- Keeps a guide carriage from running off the end of its rail.
- Datum: the face of the slotted profile that carries the rail.
- Rail: 15 mm wide and 10 mm high. The stop sits right at its end, on the same face.
- Carriage: 32 mm wide, from 4 to 16 mm above the face.
- A bracket on the carriage overhangs its end by 8 mm, from 16 mm above the face upward.
- Profile: slot 8.2 mm wide with lips 4.3 mm thick. A steel bar behind the lips has an M3 thread 8 mm beyond the rail's end.
- Load: 200 N along the rail, half the platform's weight, if it is let down with its drive unpinned.
- Quantity: 80 a year.

A plain block does this. At 12 mm high it meets the lower 8 mm of the carriage's end, yet passes 4 mm under the overhanging bracket. It is 20 mm wide, so it catches the carriage on both sides of the rail as well as above it. At 16 mm long with the hole in its middle, it butts against the rail's end.

One M3 screw clamps it. About 1.6 kN of clamping at a friction of 0.15 holds 240 N, against the 200 N asked. The head lies in a 6 mm counterbore, 6.5 mm deep, well below the top, so nothing can touch it.

Bare 6061 doesn't rust and mills quickly from bar; the load asks for nothing harder.

The model, in CadQuery:

```python
"""Rail stop."""

import cadquery as cq

CLEAR = {2: 2.4, 2.5: 2.9, 3: 3.4, 4: 4.5, 5: 5.5, 6: 6.6, 8: 9, 10: 11}
CAP_HEAD = {2: 3.8, 2.5: 4.5, 3: 5.5, 4: 7, 5: 8.5, 6: 10, 8: 13}
RAIL_STOP = (16, 20, 12)

stop = (
    cq.Workplane("XY")
    .box(*RAIL_STOP, centered=(True, True, False))
    .faces(">Z")
    .workplane()
    .cboreHole(CLEAR[3], CAP_HEAD[3] + 0.5, 6.5)
)

result = stop
```
